A hydraulic pump is stored and shipped with its ports closed. This piece closes one outlet.

- Port: bore 32 mm, smooth for at least 20 mm, with a sharp edge.
- Round it lies a flat machined pad, 62 x 98 mm with 13 mm corners. It has four M10 threads, 30.2 mm apart across the pad and 58.7 mm along it. Dirt must stay out of these too, and the pad must not be scratched.
- The piece is pushed in and pulled out by hand, without tools, and must not fall out in transit.
- There is no pressure; traces of mineral oil are present.
- It should stand less than 5 mm above the pad.
- 2,000 a year.

One soft moulding can close the bore and cover the threads. LDPE stands traces of oil and yields enough to grip a plain bore, so no fastener is needed.

The plate has the pad's own outline, 62 x 98 mm, and is 1.5 mm thick. It covers all four threads, and two low beads on top bring the height to 1.8 mm.

The plug is a thin tube, 8 mm long with a 1.2 mm wall, and 0.3 mm smaller than the bore all round. It doesn't grip by itself. Four ribs do, each standing 0.2 mm into the bore's wall. Only the ribs have to be squeezed, which keeps the push light. They narrow to just under the bore's size at their tips, so the plug starts easily past the sharp edge.

Plug and ribs taper away from the plate and have no undercut, so the piece leaves a simple two-part mould. Pull-off by hand is to be tested.

CAD program (build123d, mm):

```python
"""Front cap."""

from math import acos, tan
from types import SimpleNamespace
from build123d import *

FRONT_PORT = SimpleNamespace(x=48.5, z=93, d=32, floor=68, bolts=(30.2, 58.7), tap=10, thread=22, drill=8.5, depth=26)
FRONT_CAP = [(31, 49, 13)], [(24, 33.5, 8)]  # rim, and the outer of two beads
CAP_T, BEAD_W, BEAD_H, BEAD_PITCH = 1.5, 0.8, 0.3, 2.4
PLUG_L, PLUG_WALL, PLUG_PLAY = 8, 1.2, 0.3
PLUG_RIBS, RIB_R, RIB_GRIP = 4, 0.8, 0.2  # only these ribs grip the port


def outline(corners, plane=Plane.XY):
    """A sketch through corners (u, v), each rounded if it has a radius as well."""
    points, ends = [Vector(c[:2]) for c in corners], []
    with BuildSketch(plane) as sketch:
        with BuildLine():
            for i, (corner, at) in enumerate(zip(corners, points)):
                back, on = (points[i - 1] - at).normalized(), (points[(i + 1) % len(points)] - at).normalized()
                cut = corner[2] / tan(acos(back.dot(on)) / 2) if len(corner) > 2 else 0
                ends.append((at + back * cut, at + on * cut))
                if cut:
                    TangentArc(*ends[-1], tangent=-back)
            for a, b in zip(ends, ends[1:] + ends[:1]):
                Line(a[1], b[0])
        make_face()
    return sketch.sketch


def fourfold(quarter):
    half = quarter + [(-u, v, *r) for u, v, *r in quarter[::-1] if u]
    return half + [(u, -v, *r) for u, v, *r in half[::-1] if v]


def port_cap(port, rim, bead):
    r = port.d / 2 - PLUG_PLAY
    with BuildPart() as rib:
        revolve(outline([(0, 0), (RIB_R, 0), (RIB_R - 0.04, -3), (RIB_R / 2, -PLUG_L), (0, -PLUG_L)], Plane.XZ))
    with BuildPart() as cap:
        extrude(outline(fourfold(rim)), CAP_T)
        fillet(cap.edges().group_by(Axis.Z)[-1], CAP_T / 3)
        with BuildSketch(Plane.XY.offset(CAP_T)):
            for inset, mode in zip((0, BEAD_W, BEAD_PITCH, BEAD_PITCH + BEAD_W), (Mode.ADD, Mode.SUBTRACT) * 2):
                add(outline(fourfold([(u - inset, v and v - inset, radius - inset) for u, v, radius in bead])), mode=mode)
        extrude(amount=BEAD_H)
        revolve(outline([(r - PLUG_WALL, 0), (r - PLUG_WALL + 0.1, -PLUG_L), (r - 0.1, -PLUG_L), (r, 0)], Plane.XZ))  # plug
        with PolarLocations(port.d / 2 + RIB_GRIP - RIB_R, PLUG_RIBS, 45):
            add(rib.part)
    return cap.part


result = port_cap(FRONT_PORT, *FRONT_CAP)
```
